Background: a washed-down servo motor has its encoder in an open room at the rear. This piece closes the room and comes off when the encoder is serviced.

Requirements, measured from the housing's rear face on the motor axis:

- Housing bore 46 mm, free for 14 mm forward; the rear face is 60 mm across.
- Four M2.5 threads at radius 26 mm, 45° and every 90°.
- The encoder is 35 mm across and ends 3 mm inside the face. Its 11 mm hexagon comes level with the face and turns at 5,000 rpm; it must never be touched.
- No more than 20 mm may be added behind the face, and screw heads must not catch on anything.
- IP65.
- 1,500 a year.

A round lid with a spigot is a short turning job, so I make it from 6061 bar and anodise it. No tool has to be paid for.

The spigot is 45.97 mm across and reaches 3.5 mm into the bore. It carries an O-ring, so the seal doesn't depend on how hard the small screws are tightened. The screws stand outside that seal. Inside, the spigot is hollowed to 41 mm, which clears the encoder and leaves 1.75 mm of wall under the groove.

The hollow runs 1 mm past the housing face, so the turning hexagon has 1 mm of air. Another 2 mm of floor closes it, and the cover adds only 3 mm to the motor. Countersunk screws sit flush in that 3 mm. The rim is 59.5 mm across, just inside the housing's edge.

The model, in CadQuery:

```python
"""Rear cover. z runs rearward on the motor axis, and the housing's rear face lies at z = 177."""

import cadquery as cq

FLANGE_D = 80
REAR_END = 177
COVER_D, COVER_END = 59.5, 180
SLIP = 0.03
EDGE = 0.3
CORD_GROOVE_W = 1.3
CORD_GROOVE = 0.75
CLEAR = {2: 2.4, 2.5: 2.9, 3: 3.4}
ENCODER_ROOM_D = 46
COVER_SPIGOT_L, COVER_FLOOR = 3.5, 178
COVER_ROOM_D = 41
COVER_BEVEL = 0.4
COUNTERSINK_D = 5.7     # ISO 10642 M2.5

SPIGOT_END = REAR_END - COVER_SPIGOT_L

spigot = (
    cq.Workplane("XY", origin=(0, 0, SPIGOT_END))
    .circle((ENCODER_ROOM_D - SLIP) / 2)
    .extrude(COVER_SPIGOT_L)
    .faces("<Z").edges().chamfer(COVER_BEVEL)
)

room = (
    cq.Workplane("XY", origin=(0, 0, SPIGOT_END))
    .circle(COVER_ROOM_D / 2)
    .extrude(COVER_FLOOR - SPIGOT_END)
)

groove = (
    cq.Workplane("XY", origin=(0, 0, REAR_END - 2.2))
    .circle(FLANGE_D / 2)
    .circle(ENCODER_ROOM_D / 2 - CORD_GROOVE)
    .extrude(CORD_GROOVE_W)
)

cover = (
    cq.Workplane("XY", origin=(0, 0, REAR_END))
    .circle(COVER_D / 2)
    .extrude(COVER_END - REAR_END)
    .faces(">Z").edges().chamfer(COVER_BEVEL)
    .union(spigot)
    .cut(room)
    .faces("<Z").edges(cq.selectors.RadiusNthSelector(0)).chamfer(EDGE)
    .cut(groove)
)

cover = (
    cover.copyWorkplane(cq.Workplane("XY", origin=(0, 0, COVER_END)))
    .polarArray(26, 45, 360, 4)
    .cskHole(CLEAR[2.5], COUNTERSINK_D, 90, depth=COVER_END - REAR_END)
)

result = cover
```
